Close the front end of a floor-level leg, a hollow section 140 mm high and 80 mm wide with 6 mm walls, on a machine that people walk around. The leg's underside is 15 mm above the floor, on a foot plate that runs on 60 mm past the leg's end; two M12 anchors stand on the plate 35 mm ahead of that end and must stay within reach of a socket. No square upper corner should be left to catch shins or slings, and the leg will be cut to match whatever shape is chosen. The end carries no load of its own but must keep water and dust out of the section. 120 are needed yearly.

A flat plate would seal the tube but leave the corner. I take the corner off at 45° over 80 mm of height and length, which leaves a 60 mm upright face above the foot plate, and cover both faces with one bent strip.

The strip is S235, 6 mm thick like the tube's wall, so both sides of the weld heat alike. It is 80 mm wide, the full width of the leg. Laser cutting and a single 45° bend with an 8 mm inside radius make it; two plates would need another weld across the most exposed edge. The upright face ends flush with the leg's given length, so the anchors keep their 35 mm.

CAD program (build123d, mm):

```python
"""Nose cap, drawn in side view: x runs back along the leg, whose front end is at x = -540; y is the height above the floor, and z runs across the leg."""

from math import atan2, cos, degrees, radians, sin
from build123d import *

def polar(r, angle, at=(0, 0)):
    return (at[0] + r * cos(radians(angle)), at[1] + r * sin(radians(angle)))


def bearing_to(a, b):
    return degrees(atan2(b[1] - a[1], b[0] - a[0]))


FOOT_T = 15
TUBE_W = 80
TUBE_H = 140
LEG_TIP = -540
LEG_BEVEL = 80
NOSE_CAP_T = 6
NOSE_CAP_R = 8
NOSE_CAP = [(LEG_TIP + LEG_BEVEL, FOOT_T + TUBE_H), (LEG_TIP, FOOT_T + TUBE_H - LEG_BEVEL), (LEG_TIP, FOOT_T)]


def rounded(corners):
    """A face through corners (x, y) or (x, y, radius)."""
    with BuildSketch(mode=Mode.PRIVATE) as outline:
        Polygon(*[c[:2] for c in corners], align=None)
        for corner in corners:
            if len(corner) > 2:
                fillet(outline.vertices().sort_by_distance((*corner[:2], 0))[0], corner[2])
    face = outline.sketch_local.face()
    return face if face.normal_at().Z > 0 else -face


def turns(path):
    """The angle of each bend of a path; positive to the left."""
    return [(bearing_to(b, c) - bearing_to(a, b) + 180) % 360 - 180 for a, b, c in zip(path, path[1:], path[2:])]


def bent_section(path, t, r):
    """The section of a strip whose thickness lies left of path, with bends of inside radius r."""
    near, far = [path[0]], [polar(t, bearing_to(*path[:2]) + 90, path[0])]
    for before, corner, turn in zip(path, path[1:], turns(path)):
        near.append((*corner, r + t * (turn > 0)))
        far.append((*polar(t / cos(radians(turn / 2)), bearing_to(before, corner) + 90 + turn / 2, corner), r + t * (turn < 0)))
    return rounded(near + [path[-1], polar(t, bearing_to(*path[-2:]) + 90, path[-1])] + far[::-1])


path = NOSE_CAP
t = NOSE_CAP_T
r = NOSE_CAP_R
width = TUBE_W

with BuildPart() as strip:
    extrude(bent_section(path, t, r), width)

result = strip.part
```
